A rubber wiper 0.8 mm thick needs a stiff backing at the end of a ball guide. The backing lies flat on a moulded cover whose face is 16 mm long and 9 mm high. Datum is the ball track's centre, at the middle of the cover's short edge nearest the raceway; u points into the raceway.

Two M2 screws pass at u −11.5, 2.3 mm above and below the datum, and clamp the backing to the cover. The moving raceway follows a circle of 2 mm radius about the datum. The backing must support the rubber as far into that groove as it can without ever touching the hardened steel. The cover can sit up to 0.1 mm off its true place. Expect grease, dust and some damp. Make 12,000 a year.

The plate only backs up rubber and spreads the clamp of two small screws, so thin sheet is enough: 304 stainless, 0.46 mm thick, which won't rust in the damp. At 12,000 a year, a compound die cuts the outline and both holes in one stroke, which also keeps the holes true to the tongue.

The outline follows the cover's 16 × 9 mm face, with 0.6 mm corners. From its edge a round tongue of 1.7 mm radius reaches into the raceway. That leaves 0.3 mm to the groove, three times the cover's possible error, and still carries the rubber close to its wiping edge. But the screws alone don't hold the plate true to the cover: with 0.1 mm of play round each, it can turn until the tongue has swung 0.1 × 11.5 / 2.3 = 0.5 mm sideways, into the steel. So a nest must keep the plate's edges within 0.1 mm of the cover's while the screws are tightened; with the cover's own 0.1 mm, the tongue then stays clear.

The 2.2 mm holes clear the M2 screws and keep 1.1 mm of metal to the long edges, more than twice the sheet's thickness.

The part in build123d (millimetres):

```python
"""Scraper plate.

x runs along the brief's u, but the brief's datum, the ball track's centre, lies at x = 3.25. The face at z = 0 lies on the cover.
"""

from build123d import *

BALL = 4
BALL_Y = 23.5
TURN_R = 3.25
TURN_Y = BALL_Y - TURN_R
COVER_H = 9
COVER_IN = 7.5
COVER_R = 0.6
TONGUE_GAP = 0.3
COVER_SCREW_Y = 12
COVER_SCREW_PITCH = 4.6
COVER_SCREW_HOLE = 2.2
SCRAPER_T = 0.46
SIDES = (1, -1)
COVER_HOLES = [(COVER_SCREW_Y - TURN_Y, s * COVER_SCREW_PITCH / 2) for s in SIDES]


def cover_outline(gap=None):
    """The cover's face; with a gap, it has a round tongue that stays so far clear of the moving raceway."""
    with BuildSketch() as outline:
        with Locations((TURN_R, 0)):
            RectangleRounded(BALL_Y - COVER_IN, COVER_H, COVER_R, align=(Align.MAX, Align.CENTER))
            if gap:
                Circle(BALL / 2 - gap)
    return outline.sketch


with BuildPart() as plate:
    with BuildSketch():
        add(cover_outline(TONGUE_GAP))
        with Locations(COVER_HOLES):
            Circle(COVER_SCREW_HOLE / 2, mode=Mode.SUBTRACT)
    extrude(amount=SCRAPER_T)

result = plate.part
```
